A spring balancer swings on a 100 mm trunnion beside a robot's turret, and this part holds the trunnion. It bolts to a flat vertical pad. From the pad's first 20 mm pin hole, in mm forward and up, the second pin hole is at (70, 153) and six M20 threads, 32 deep, are at (−55, 0), (55, 0), (112, 85), (140, 153), (0, 153) and (−28, 77). The trunnion's axis is square to the pad at (−280, 395). Two tapered roller bearings, 100 × 150 × 32, sit back to back on it with their outer faces 98 mm apart, centred 60 mm outside the pad; a 120 × 150 × 12 lip seal closes each side. The balancer pulls with up to 24.5 kN, 208 mm inboard of the bearings' middle, and swings about 30° either way. Dry hall, regreasing from outside, 300 a year.

The pull stands 208 mm beside the bearings, so they pass 24.5 × 0.208 = 5.1 kN m of tilt into the part on top of the force. It needs a deep eye and a thick arm, and sand-cast ductile iron gives both in one piece.

The eye is 124 mm long and about 200 mm across. Each side has a 45 mm deep seat for a bearing and its seal. Both seats are ground in line to 149.97 mm, a light press for the cups, and a 142 mm bore between them leaves shoulders 4 mm high.

The arm is a solid plate 60 mm thick and roughly 210 mm wide at its narrowest. Toward the turret a pad raised 4 mm is faced, not the whole plate. The six screw heads are sunk 21 mm, and M20 × 70 screws reach 27 mm into the turret. Two reamed 20 mm holes take a dowel and a diamond pin.

A nipple's thread in the rear edge leads grease into the room between the bearings.

The model, in FreeCAD:

```python
"""Balancer bracket, in the robot's coordinates: x forward, y outward from the pad, z up. The pad's first pin hole is at (260, 360, 495)."""

import math

import FreeCAD as App
import Part
from FreeCAD import Vector

DRAFT = 1.5
STOCK = 3
LEAD_IN = 1
TIGHT = 0.03
X, Y = Vector(1, 0, 0), Vector(0, 1, 0)
LEAN = math.tan(math.radians(DRAFT))


def outline(corners, y, inset=0):
    """A closed outline at y, drawn in by inset. A corner's third figure is its radius."""
    points = [Vector(x, y, z) for x, z, radius in corners]
    turns = []
    for i, (x, z, radius) in enumerate(corners):
        here = points[i]
        back = (points[i - 1] - here).normalize()
        on = (points[(i + 1) % len(points)] - here).normalize()
        half = back.getAngle(on) / 2
        leg = radius / math.tan(half)
        middle = here + (back + on).normalize() * (radius / math.sin(half) - radius)
        # inward normals of the sides before and after the corner
        before, after = Y.cross(back), on.cross(Y)
        turns.append((
            here + back * leg + before * inset,
            middle + (before + after).normalize() * inset,
            here + on * leg + after * inset,
        ))
    edges = []
    for turn, following in zip(turns, turns[1:] + turns[:1]):
        edges.append(Part.Arc(*turn).toShape())
        edges.append(Part.LineSegment(turn[2], following[0]).toShape())
    return Part.Wire(edges)


def pad(corners, y0, y1):
    """An outline drawn out from y0 to y1 with draft."""
    return Part.makeLoft([outline(corners, y0), outline(corners, y1, LEAN * abs(y1 - y0))], True, True)


def turned(profile, at, way):
    """A profile of (radius, height) revolved about way."""
    side = Y if abs(way.x) > 0.9 else X
    points = [at + side * r + way * h for r, h in profile]
    return Part.Face(Part.makePolygon(points + points[:1])).revolve(at, way, 360)


BRACKET_Y = 360
BRACKET_BOLTS = [(205, 495), (315, 495), (372, 580), (400, 648), (260, 648), (232, 572)]
BRACKET_PINS = [(260, 495), (330, 648)]

# Two tapered roller bearings and two lip seals in the eye
OUTSIDE, WIDTH, SEAL, EYE = 150, 32, 12, 62
SEAT = WIDTH + SEAL + 1
TRUNNION_X = -20
TRUNNION_Z = 890
TRUNNION_Y = BRACKET_Y + EYE - 2
BRACKET_BACK = TRUNNION_X - 115
BRACKET = [(BRACKET_BACK, 1005, 90), (BRACKET_BACK, 830, 110), (172, 458, 30), (340, 458, 25), (420, 596, 25), (440, 682, 25), (232, 700, 120), (160, 830, 200), (70, 1005, 90)]
BRACKET_T = 64
BRACKET_SEAT = [(174, 468, 22), (334, 468, 22), (410, 600, 22), (428, 674, 22), (232, 676, 22)]

parting = BRACKET_Y + 8
front = BRACKET_Y + BRACKET_T
back = parting - 4

# Plate, its far edge rounded
plate = pad(BRACKET, parting, front)
plate = plate.makeFillet(8, [e for e in plate.Edges if e.CenterOfMass.y > front - 0.1])

# A round boss along y, widest at the parting
y0, y1 = TRUNNION_Y - EYE - parting, TRUNNION_Y + EYE - parting
barrel = turned(
    [(0, y0), (100 - LEAN * abs(y0), y0), (100, 0), (100 - LEAN * y1, y1), (0, y1)],
    Vector(TRUNNION_X, parting, TRUNNION_Z),
    Y,
)

skin = plate.fuse([pad(BRACKET, parting, back), pad(BRACKET_SEAT, parting, BRACKET_Y), barrel]).removeSplitter()

# Fillets where the boss meets the plate
roots = [Vector(TRUNNION_X, y, TRUNNION_Z) for y in (back, front)]
bracket = skin.makeFillet(3, [
    e for e in skin.Edges
    if isinstance(e.Curve, Part.Circle) and any((e.Curve.Center - root).Length < 0.01 for root in roots)
])

cutters = []

# Reamed pin holes
for x, z in BRACKET_PINS:
    cutters.append(turned(
        [(0, 0.5), (11, 0.5), (10, -0.5), (10, -26), (9.75, -26), (9.75, -28), (0, -28 - 0.6 * 9.75)],
        Vector(x, BRACKET_Y, z),
        -Y,
    ))

# Bearing seats with a lead-in, and the bore between them
r = (OUTSIDE - TIGHT) / 2
inner = (OUTSIDE - 8) / 2
for s in (-1, 1):
    at, way = Vector(TRUNNION_X, TRUNNION_Y + s * EYE, TRUNNION_Z), Y * s
    cutters.append(turned([(0, -SEAT), (r, -SEAT), (r, -LEAD_IN), (r + LEAD_IN + 0.5, 0.5), (0, 0.5)], at, way))
    cutters.append(Part.makeCylinder(inner, EYE + 1 + 12, at + way * 12, -way))

# Counterbored M20 clearance holes
for x, z in BRACKET_BOLTS:
    cutters.append(turned(
        [(0, 40), (16.5, 40), (16.5, -21), (11, -21), (11, -BRACKET_T - 1), (0, -BRACKET_T - 1)],
        Vector(x, front, z),
        Y,
    ))

# Grease nipple, M10x1: it feeds the room between the bearings
cutters.append(turned(
    [(0, STOCK), (5, STOCK), (5, -10), (4.5, -10), (4.5, -48), (0, -48 - 0.6 * 4.5)],
    Vector(BRACKET_BACK + 1, TRUNNION_Y - 11, TRUNNION_Z),
    -X,
))

for cutter in cutters:
    bracket = bracket.cut(cutter)

result = bracket
Part.show(result)
```
